The back pad of a therapy machine slides up and down a hollow post and is held by a hand knob. Tightening the knob must not squash the post.

- Post: square aluminium tube, 30 mm outside and 26 inside, with a 9 mm wide slot in its front and rear walls.
- The knob's M8 screw passes through both slots, square to the walls, and pulls the pad's arm against the front.
- The part travels inside the post with the screw, over 138 mm, and goes in from the open top.
- Knob force: up to 2 kN.
- The pad must still be gripped firmly when the knob is tight.
- Dry indoor use; five needed a year.

A plain ring round the screw does this. It is 25.8 mm long in a 26 mm space. The walls close by 0.2 mm, which grips the pad, and then meet solid metal. Extruded tube can be a few tenths off, which is more than this gap. A post 0.3 mm tighter would not take a ring of 25.8 mm, and one 0.3 mm wider would close by 0.5 mm before the ring stops it. So each ring is made for its own post. Once the slots are cut, the inside is measured from front wall to rear, at its narrowest between the open top and the slots' lower end. That figure goes into the program in place of the nominal 26 mm, and the ring is faced to 0.2 mm less. Ring and post are then kept together.

The outside is 20 mm. That leaves 3 mm on each side, so the ring slides freely, yet it reaches 5.5 mm past both edges of the slot. About 130 mm² bears on the walls, so 2 kN gives 15 MPa, low for aluminium. The bore is 9.1 mm, loose on M8.

It is turned from 6061 bar, the simplest way to get two parallel faces. It needs no finish, as it stays inside the post. The edges are broken by 0.2 mm so that they do not score it.

The model, in build123d:

```python
"""Post spacer. Slides in the pad post with the knob's screw, and keeps the tube from being crushed"""

from build123d import *

CLEAR = {3: 3.4, 4: 4.5, 5: 5.5, 6: 6.6, 8: 9, 10: 11, 12: 13}
POST_INSIDE = 26  # nominal; enter what each post measures before its ring is turned


def spun(corners, mode=Mode.ADD):
    """Revolves corners (diameter, z) about z; a third number chamfers that corner."""
    plain = [Vector(c[0] / 2, c[1]) for c in corners]
    points = []
    for k, (corner, here) in enumerate(zip(corners, plain)):
        beside = (plain[k - 1], plain[(k + 1) % len(plain)])
        points += [here + (other - here).normalized() * corner[2] for other in beside] if len(corner) > 2 else [here]
    with BuildSketch(Plane.XZ) as half:
        Polygon(*points, align=None)
    revolve(half.sketch, Axis.Z, mode=mode)


def ring(inner, outer, z0, z1, edge=0.3):
    spun([(inner, z0, edge), (outer, z0, edge), (outer, z1, edge), (inner, z1, edge)])


inner = CLEAR[8]
outer = 20
length = POST_INSIDE - 0.2  # the walls close by this much, and grip the pad

with BuildPart() as p:
    ring(inner + 0.1, outer, 0, length, 0.2)

result = p.part
```
